- Holds a motor and its coupling housing beside an anchor block that is bolted to a machine frame.
- Datum: the spindle's axis, and the face toward the motor. The block lies to one side, called "out".
- Coupling housing on the datum face: 60 × 60 mm, spigot Ø39.96 × 3, four M8 threads on a 45 mm square.
- Anchor block on the opposite face, 12 mm from the datum face: from 41 to 103 mm out, 80 mm high. Two M8 studs at 56 mm out, 44 mm apart. Two Ø6 dowels at 92 mm out, 26 mm apart, standing 6 mm proud.
- The frame's surface is 103 mm out; only the block may bear on it.
- A thrust bearing, Ø35, sits on the axis inside this piece and tilts by up to 0.85°.
- Carries about 3 kg, centred about 100 mm behind it, and 2.4 Nm of motor torque. The screw's thrust goes elsewhere.
- 120 a year.

The load is small: 3 kg at 100 mm makes about 3 Nm. Across the two stud holes, 62 mm of width and 12 mm of thickness see 3,000 / (62 × 12² / 6) = 2 MPa. What matters is alignment.

One Ø40 bore does two jobs. It locates the housing's spigot, and it leaves 2.5 mm round the tilting bearing. The dowel holes are reamed 7 mm deep from the block's side and stay blind; they are 0.02 mm loose, as the dowels are pressed into the block. Studs and screws pass through Ø9 clearance holes and do not locate.

The plate ends 102.5 mm out, 0.5 mm short of the frame, so it cannot lift the block off its seat. It is 80 mm high like the block. C45 flat bar is milled in two set-ups, its edges are broken by 0.5 mm, and it is blackened.

The model, in FreeCAD:

```python
"""Plate."""

import math
import FreeCAD as App
import Part
from FreeCAD import Vector

EDGE = 0.5  # broken edges and lead-ins
CLEAR = {2: 2.4, 2.5: 2.9, 3: 3.4, 5: 5.5, 8: 9}  # ISO 273, medium
SEAM = 0.3
HOUSING_W = 60
PLATE_T, PLATE_H, PLATE_BORE = 12, 80, 40
PLATE_SCREWS = 45
STUD_AT, STUD_PITCH = 56, 44  # two studs, whose nuts draw the plate onto the block
DOWEL_D = 6
DOWEL_AT = 92
DOWEL_PITCH = 26
DOWEL_SEAT = 7
DOWEL_FIT = 0.02  # tight in the block, loose in the plate
BLOCK_FAR = 103
PLATE_REACH = BLOCK_FAR - EDGE  # only the block bears on the machine's frame


def corners(across, up):
    return [(sx * across / 2, sy * up / 2) for sx, sy in ((1, 1), (-1, 1), (-1, -1), (1, -1))]


def drill_point(d):
    return d / 2 / math.tan(math.radians(59))


def reamed_hole(d, depth):
    """A blind reamed hole that runs down from z = 0, with a lead-in; the drill went 1 deeper."""
    core = round(d - 0.2, 1)
    point = drill_point(core)
    lead_in = Part.makeCone(d / 2, d / 2 + SEAM, SEAM, Vector(0, 0, -SEAM))
    reamed = Part.makeCylinder(d / 2, depth - SEAM, Vector(0, 0, -depth))
    drilled = Part.makeCylinder(core / 2, 1, Vector(0, 0, -depth - 1))
    tip = Part.makeCone(0, core / 2, point, Vector(0, 0, -depth - 1 - point))
    return lead_in.multiFuse([reamed, drilled, tip]).removeSplitter()


STUDS = [(STUD_AT, side * STUD_PITCH / 2) for side in (1, -1)]
DOWELS = [(DOWEL_AT, side * DOWEL_PITCH / 2) for side in (1, -1)]

plate = Part.makeBox(HOUSING_W / 2 + PLATE_REACH, PLATE_H, PLATE_T, Vector(-HOUSING_W / 2, -PLATE_H / 2, 0))
plate = plate.cut(Part.makeCylinder(PLATE_BORE / 2, PLATE_T))

# the four upright corners, then all edges of the top and bottom
upright = [
    e for e in plate.Edges
    if abs(e.CenterOfMass.z - PLATE_T / 2) < 1e-3 and abs(e.CenterOfMass.y) > PLATE_BORE / 2
]
plate = plate.makeChamfer(EDGE, upright)
rims = [e for e in plate.Edges if abs(e.CenterOfMass.z - PLATE_T / 2) > PLATE_T / 2 - 1e-3]
plate = plate.makeChamfer(EDGE, rims)

for x, y in corners(PLATE_SCREWS, PLATE_SCREWS) + STUDS:
    plate = plate.cut(Part.makeCylinder(CLEAR[8] / 2, PLATE_T + 2, Vector(x, y, -1)))
for x, y in DOWELS:
    plate = plate.cut(reamed_hole(DOWEL_D + DOWEL_FIT, DOWEL_SEAT).translated(Vector(x, y, PLATE_T)))

result = plate
Part.show(result)
```
